- Carries a pinion outside a micro gearhead and is driven by the last planet carrier.
- Datum: the carrier's rear face, forward positive.
- Carrier: 3 mm bore, 1.5 mm long, from 0.
- Bush: 4 mm bore, from 1.7 to 7 mm, with a loose 0.2 mm shim at each end. End play between carrier and pinion should be about 0.2 mm.
- Pinion: 2.5 mm bore, 3.6 mm long, put on from the front.
- Behind: a 1.3 mm centring pin of the previous stage reaches from below 0 up to 0.8 mm on the axis.
- Loads at peak: 0.15 N m, 53 N across the pinion's middle, and 5 N toward the rear.
- 40 rpm, oil-filled sintered bronze bush, damp air possible.
- 200,000 a year.

Bush and shims together are 5.7 mm long. The journal is 5.9 mm, from 1.5 to 7.4 mm, and carrier and pinion stop on its two shoulders. The end play of 0.2 mm is thus set by the lengths of the pieces, whatever the force of pressing.

The shaft is turned from 420 stainless bar, with its seats, square shoulders and socket cut in the same chucking. It is then knurled and hardened, and the journal is ground to 3.96 mm for the bronze bush. The knurls stand 0.1 mm over their holes: 3.1 mm for the carrier and 2.6 mm for the pinion.

The pinion's seat is the weak section. At its shoulder the moment is 53 × 1.8 = 95 N mm, which gives 62 MPa on 2.5 mm, with 49 MPa of torsion. Hardened steel bears that easily.

A socket 1.5 mm across and 1.2 mm deep takes the centring pin. It leaves 0.4 mm beyond the pin's end, more than the end play, so thrust can't pass into the pin.

The model, in OpenSCAD:

```openscad
// Output shaft.

$fn = 96;
eps = 0.01;

KNURL = 0.1;  // a knurl stands so much over its hole
LEAD_IN = 0.2;
CENTRE_HOLE = 1.5;
OUTPUT_D = 4;
OUTPUT_PLAY = 0.04;
CARRIER_BORE = 3;
PINION_BORE = 2.5;
OUTPUT_HUB_LENGTH = 1.5;
OUTPUT_BUSH_LENGTH = 5.3;
SHIM = [4, 7, 0.2];
END_FLOAT = 0.2;  // carrier and pinion stop on the journal's shoulders, whose distance sets the float
PINION_FACE = 3.6;

OUTPUT_LENGTH = OUTPUT_HUB_LENGTH + OUTPUT_BUSH_LENGTH + 2 * SHIM[2] + END_FLOAT + PINION_FACE;
OUTPUT_SOCKET = 1.2;  // takes the second carrier's pin

// Z = 0 is the rear end: knurl for the carrier, journal, knurl for the pinion.
module output_shaft_section() {
    knurl = (CARRIER_BORE + KNURL) / 2;
    journal = (OUTPUT_D - OUTPUT_PLAY) / 2;
    seat = (PINION_BORE + KNURL) / 2;
    shoulder = OUTPUT_LENGTH - PINION_FACE;
    polygon([
        [0, 0],
        [knurl - LEAD_IN, 0],
        [knurl, LEAD_IN],
        [knurl, OUTPUT_HUB_LENGTH],
        [journal, OUTPUT_HUB_LENGTH],
        [journal, shoulder],
        [seat, shoulder],
        [seat, OUTPUT_LENGTH - 0.3],
        [seat - 0.3, OUTPUT_LENGTH],
        [0, OUTPUT_LENGTH]
    ]);
}

difference() {
    rotate_extrude() output_shaft_section();
    translate([0, 0, -eps])
        cylinder(d = CENTRE_HOLE, h = OUTPUT_SOCKET + eps);
}
```
